Each unattended weather station carries its name on the long outer wall, readable from the access road.

- The lettering needs a smooth field of at least 550 x 200 mm.
- The wall is painted corrugated steel. Its outer flats are upright, 64 mm wide and 278 mm apart, centre to centre. Between them the wall falls back by 36 mm.
- The wall must not be pierced.
- Gusts of 30 m/s, about 560 Pa; sun, rain and frost for many years.
- People pass close by, so no sharp corners.
- Ten a year.

With no holes allowed in the wall, the sign is bonded, and it can only touch the outer flats. A width of 600 mm centred between two flats covers both and leaves about 130 mm free at each side. The height is 230 mm, so the lettering field fits with a margin.

I cut it by laser from 2 mm 5052 aluminium, which doesn't rust at its edges, and powder coat it. The corners have 8 mm radii.

A gust pulls with 560 Pa x 0.138 m² = 77 N on two strips of 64 x 230 mm, which is 0.003 N/mm² for the bond. The free sides bend like short shelves: 0.00056 x 130² / 2 = 4.7 N mm per mm, or about 7 N/mm² in 2 mm sheet. No folded edge is needed.

The model, in CadQuery:

```python
"""Side sign."""

import cadquery as cq

SIDE_SIGN = (600, 230)

result = cq.Workplane("XY").rect(*SIDE_SIGN).extrude(2).edges("|Z").fillet(8)
```
